All optics of a bench spectrophotometer are aligned on this part outside the case, and must stay dark and in focus from 10 to 40 °C. In mm from the case's middle and the table, the beam lies at z 80, the slits, in plates that reach down to z 70, at (146.7,-4.3) and (66,-85), two 25 mm mirrors of 125 focal length at (146.7,-125) and (186.7,-85), and the grating's axis, in two 10 mm bushes, at (92.1,-30.4), driven with 4 N by a slide whose 80 mm rail lies at (57,66), z 51.5. Three pillars end at z 46 at (-188,-45), (84,-128) and (180,164), a hot lamp house stands on spacers at x 92 and 195, y 92 and 186, z 49, a sample well on three points 45 from (-79,-85), and a cover with a 3 mm foam rim closes at z 106; 3,000 a year.

Forces are only a few newtons; what counts is that slits, mirrors and grating keep their places. One aluminium die casting holds them all, and 3,000 a year pays for the die.

Warming by 30 K lengthens the 125 mm focal path by 125 x 30 x 0.000022 = 0.08 mm. Both mirrors' paths add up, and at f/5 that blurs the image by about 0.03 mm.

Three pillars support it, so an uneven chassis cannot twist it. The floor is 3 mm thick. Walls 55 mm high stiffen it and form three dark rooms. With 1° of draft they grow from 2.4 mm at the top to 4.3 mm at the floor. Two ribs, 12 mm deep, run under the long end that carries the sample well.

Only the rail's pad and the slits' seats are milled. The seats end in a ledge at z 70, which sets the slits' height. A 20 mm hub spaces the grating's bushes. The cover's bosses stand 2 mm above the walls, so the foam is squeezed to 2 mm and no further. Matt black paint absorbs stray light.

The model, in CadQuery:

```python
"""Optical bench."""

from math import cos, radians, sin, tan
import cadquery as cq

DRAIN_AT = (-164, -105)
BEAM_Y, BEAM_Z = -85, 80
WELL_X = -79
VIAL_X = -158
WELL_SCREWS = [(WELL_X + 45 * cos(radians(a)), BEAM_Y + 45 * sin(radians(a))) for a in (0, 120, 240)]
DRIP_SCREW = (-163, -66)
WINDOWS_X = (VIAL_X - 11, WELL_X + 66.7)
SEAL_GAP = 2.2
BENCH_Z, BENCH_T, BENCH_TOP, COVER_Z = 49, 3, 104, 106
BASE_Z, BEAM_H = BENCH_Z - BENCH_T, BEAM_Z - BENCH_Z
FOCAL, OFF_AXIS, MIRROR_GAP = 125, 15, 40
SLIT_T = 0.3
SLIT_LEDGE = BEAM_H - 10
SLIT_REACH = FOCAL * cos(radians(OFF_AXIS)) - MIRROR_GAP
EXIT_X = 66
AXIS_X, ENTRY_Y = EXIT_X + SLIT_REACH, BEAM_Y + SLIT_REACH
GRATING_OFF = MIRROR_GAP / (1 / tan(radians(2 * OFF_AXIS)) - 1)
PIVOT = (AXIS_X - GRATING_OFF, BEAM_Y + GRATING_OFF)
SINE_R = 64.4
SINE_PIN = 4
ANCHOR = (30, -4)
THETA_ENDS = (-1, 44.5)
SCREW_Y = 50
DRIVE_X = -1
RAIL_AT, RAIL_L, RAIL_Z, RAIL_HOLES = (57, 66), 80, 51.5, [(x, 0) for x in (-30, 30, -10, 10)]  # miniature profile rail, size 9
CARRIAGE_L = 28.9
CARRIAGE_H = 10
PUSHER_T, PUSHER_Z, FLAG_AT, CARRIAGE_AT = 2.8, RAIL_Z + CARRIAGE_H, (8.5, 10), (8.5, SCREW_Y - RAIL_AT[1])
HUB_Z, ARM_Z = 29, BENCH_Z + 2
ANGLE_FOOT = 20
ANGLE_T = 3
FOOT_HOLES = {kind: [(x, -y), (x, y)] for kind, x, y in (("mirror", 10.5, 7), ("optic", 10.5, 6.5), ("filter", 12.5, 6), ("detector", 5, 16), ("drive", 12.5, 16))}
MIRROR_T = 5
ADJUST_GAP = 8
FILTER_R = 15
FILTER_Y = 31
LAMP_FOCUS = (AXIS_X, 160)
SELECTOR_OFF = 7
SELECTOR_AT = (AXIS_X, LAMP_FOCUS[1] + SELECTOR_OFF)
SPLITTER_X = 42
LENS_WALL_X = 22
TUBE_SPIGOT = (16, 3.8)
HOOD = (23, 10, 17.2, 20.2, 7.5)
SLIT_WALL_X, SLIT_WALL_Y = EXIT_X - 2.2, ENTRY_Y + 2.2
MONO_ROOM = [(100, -147), (207, -147), (207, SLIT_WALL_Y), (106, SLIT_WALL_Y), (106, 80), (-42, 80), (-42, -20), (SLIT_WALL_X, -20), (SLIT_WALL_X, -109), (100, -109)]
EXIT_ROOM = [(LENS_WALL_X, -109), (SLIT_WALL_X, -109), (SLIT_WALL_X, -20), (LENS_WALL_X, -20)]
FILTER_ROOM = [(106, SLIT_WALL_Y), (207, SLIT_WALL_Y), (207, 80), (106, 80)]
ROOMS = (MONO_ROOM, EXIT_ROOM, FILTER_ROOM)
LAMP_SHELF = (82, 204.5, 78.5, 192)
LAMP_HOUSE = [(195, 92), (195, 186), (92, 186), (92, 92)]
DUCT_HOLE = 16
DUCT_Y = 78
COVERED = [(-42, 80), (-42, -20), (LENS_WALL_X, -20), (LENS_WALL_X, -109), (100, -109), (100, -147), (207, -147), (207, 80)]
TAIL, RIB_END = (-195, 204, -151, -33), 95
COVER_SCREWS = COVERED + [(106, SLIT_WALL_Y), (207, SLIT_WALL_Y), (106, 80)]
POSTS, POST_HOLE = [(-188, -45), (84, -128), (180, 164)], 5.8  # their seats are left bare and earth the bench
WIRE_HOLES, WIRE_HOLE = [(5, 8), (190, 64)], 8
GEARED_EARS = [(-17.5, -8), (17.5, -8)]
NEMA_HOLES = [(x, y) for x in (-15.5, 15.5) for y in (-15.5, 15.5)]  # NEMA 17
CLEAR = 3.4


def pusher_x(theta):
    return PIVOT[0] - SINE_R * sin(radians(theta)) - SINE_PIN / 2


def placed(x, y, z=BENCH_Z, angle=0):
    return cq.Location((x, y, z), (0, 0, angle))


def spots(place, points):
    return [(place * cq.Location((x, y, 0))).toTuple()[0][:2] for x, y in points]


MIRRORS = [placed(*at, angle=a) * cq.Location((ADJUST_GAP + ANGLE_T - MIRROR_T, 0, 0))
           for at, a in (((AXIS_X, BEAM_Y - MIRROR_GAP), 90 + OFF_AXIS), ((AXIS_X + MIRROR_GAP, BEAM_Y), 180 - OFF_AXIS))]
SPLITTER = placed(SPLITTER_X, BEAM_Y, angle=-45) * cq.Location((-1, 0, 0))
SLITS = [placed(AXIS_X, ENTRY_Y, angle=-90), placed(EXIT_X, BEAM_Y)]
DETECTORS = [placed(SPLITTER_X, -130, angle=90), placed(WINDOWS_X[0] - SEAL_GAP - HOOD[2], BEAM_Y)]
DRIVE = placed(DRIVE_X, SCREW_Y)
FILTER = placed(AXIS_X + FILTER_R, FILTER_Y, angle=-90)
GEARED = placed(VIAL_X, BEAM_Y, BASE_Z, 90)  # geared motor under the floor, which turns a sample vial
RAIL = placed(*RAIL_AT, RAIL_Z)
HOME, HOME_HOLES = placed(round(pusher_x(THETA_ENDS[1]) - PUSHER_T - FLAG_AT[0], 1), SCREW_Y - FLAG_AT[1]), [(0, -9.5), (0, 9.5)]
BENCH_SCREWS = [p for holes, places in zip(FOOT_HOLES.values(), (MIRRORS, [SPLITTER], [FILTER], DETECTORS, [DRIVE])) for m in places for p in spots(m, holes)]
HOME_SCREWS = spots(HOME, HOME_HOLES)
MOTOR_SCREWS, SELECTOR_SCREWS, RAIL_SCREWS = spots(GEARED, GEARED_EARS), spots(placed(*SELECTOR_AT), NEMA_HOLES), spots(RAIL, RAIL_HOLES[:2])


def rect(x0, x1, y0, y1, r=0):
    sketch = cq.Sketch().rect(x1 - x0, y1 - y0)
    if r:
        sketch = sketch.vertices().fillet(r).reset()
    return sketch.moved(cq.Location(((x0 + x1) / 2, (y0 + y1) / 2, 0)))


def patch(at, w, h, r=0):
    return rect(at[0] - w / 2, at[0] + w / 2, at[1] - h / 2, at[1] + h / 2, r)


def walled(corners, grow, r):
    outline = cq.Workplane("XY").polyline(corners).close().offset2D(grow, "intersection")
    return cq.Sketch().face(outline.val()).vertices().fillet(r).reset()


def prism(sketch, z0, z1, draft=0):
    """The sketch, extruded from z0 to z1; it narrows toward z1."""
    return cq.Workplane("XY", origin=(0, 0, z0)).placeSketch(sketch).extrude(z1 - z0, taper=draft)


def pins(points, d, z0, z1, draft=0):
    """Round bosses or holes, d across at z0; they narrow toward z1."""
    h, start, way = abs(z1 - z0), cq.Vector(0, 0, 0), cq.Vector(0, 0, z1 - z0)
    if draft:
        solid = cq.Solid.makeCone(d / 2, d / 2 - h * tan(radians(draft)), h, start, way)
    else:
        solid = cq.Solid.makeCylinder(d / 2, h, start, way)
    return cq.Workplane("XY", origin=(0, 0, z0)).pushPoints(points).eachpoint(lambda loc: solid.moved(loc), True)


def bench_casting():
    heel = pusher_x(THETA_ENDS[1]) - PUSHER_T + ANGLE_T - ANGLE_FOOT
    toe = pusher_x(THETA_ENDS[0]) - PUSHER_T - CARRIAGE_AT[0] + CARRIAGE_L / 2

    part = prism(rect(*TAIL, 6), BASE_Z, BENCH_Z)
    for room in ROOMS:
        part = part.union(prism(walled(room, 2.2, 3), BASE_Z, BENCH_TOP, 1))
    part = part.union(prism(rect(*LAMP_SHELF, 1), BASE_Z, BENCH_Z))
    for x in (LAMP_SHELF[0], LAMP_SHELF[1] - 3.5):
        part = part.union(prism(rect(x, x + 3.5, *LAMP_SHELF[2:], 1), BENCH_Z, BASE_Z + 22, 1))

    # the rooms' hollows, open at the top
    for room in ROOMS:
        part = part.cut(prism(walled(room, -1.2, 3), BENCH_TOP, BENCH_Z, 1).faces("<Z").edges().fillet(1))

    for y in (TAIL[2] + 3, TAIL[3] - 3):
        part = part.union(prism(rect(TAIL[0] + 6, RIB_END, y - 1.8, y + 1.8, 1.5), BASE_Z, BASE_Z - 12, 2))
    part = (
        part.union(pins(COVER_SCREWS, 7.6, BASE_Z, COVER_Z, 0.6))
        .cut(pins(COVER_SCREWS, 4, BASE_Z, BASE_Z + 14, 2))
        .union(pins(BENCH_SCREWS + HOME_SCREWS, 7, BASE_Z, BASE_Z - 4, 3))
        .union(pins(MOTOR_SCREWS, 7, BENCH_Z, BENCH_Z + 4, 3))
        .union(pins([PIVOT], 17, BASE_Z, HUB_Z, 2))
        .union(pins([ANCHOR], 7.5, BENCH_Z, ARM_Z + 8, 3))
        .union(prism(patch(RAIL_AT, RAIL_L, 10, 1), BENCH_Z, RAIL_Z + 0.5, 3))
        .cut(pins([PIVOT], 9.4, HUB_Z, BENCH_Z, 1.5))
        # end stops
        .union(prism(patch((heel - 1.8, SCREW_Y - 4), 4, 6, 1), BENCH_Z, PUSHER_Z + 2.5, 1))
        .union(prism(patch((toe + 1.92, RAIL_AT[1] - 9.5), 4, 6, 1), BENCH_Z, PUSHER_Z - 2, 1))
    )

    slit_wall = prism(rect(-2.2, 1.1, -11, 11), 0, BENCH_TOP - BENCH_Z, 1).val()
    slit_notch = prism(rect(-7, 3, -3.5, 3.5), BENCH_TOP - BENCH_Z, BEAM_H - 4, 3).val()
    for m in SLITS:
        part = part.union(slit_wall.moved(m))
    for m in SLITS:
        part = part.cut(slit_notch.moved(m))

    for points, d in ((WIRE_HOLES, WIRE_HOLE), ([(VIAL_X, BEAM_Y)], 9.5), ([DRAIN_AT], 10.5), ([SELECTOR_AT], 22.3)):
        part = part.cut(pins(points, d, BASE_Z, BENCH_Z))
    return part


part = bench_casting()

# milled seats
part = part.cut(prism(patch(RAIL_AT, RAIL_L, 10), RAIL_Z, RAIL_Z + 1))
slit_seat = prism(rect(-SLIT_T / 2, 2, -12, 12), SLIT_LEDGE, 60).val()
for m in SLITS:
    part = part.cut(slit_seat.moved(m))

part = (
    part.cut(pins(BENCH_SCREWS + MOTOR_SCREWS + RAIL_SCREWS + HOME_SCREWS, 3, 40, 55))
    .cut(pins(POSTS, POST_HOLE, 40, 55))
    .cut(pins([*WELL_SCREWS, *LAMP_HOUSE, *SELECTOR_SCREWS, DRIP_SCREW], CLEAR, 40, 55))
    .cut(pins(COVER_SCREWS, 3, COVER_Z, COVER_Z - 8))
    .cut(pins(COVER_SCREWS, 2.5, COVER_Z - 8, COVER_Z - 10))
    .cut(pins([PIVOT], 10, HUB_Z, BENCH_Z))
    .cut(pins([ANCHOR], 3, 40, 60))
)

tube_hole = cq.Workplane("YZ", origin=(LENS_WALL_X - 4, BEAM_Y, BEAM_Z)).circle(TUBE_SPIGOT[0] / 2).extrude(8)
detector_hole = cq.Workplane("YZ", origin=(15, 0, BEAM_H)).circle(5).extrude(10).val().moved(DETECTORS[0])
duct_hole = cq.Workplane("XZ", origin=(AXIS_X, DUCT_Y - 1, BEAM_Z)).circle(DUCT_HOLE / 2).extrude(-6)

result = part.cut(tube_hole).cut(detector_hole).cut(duct_hole)
```
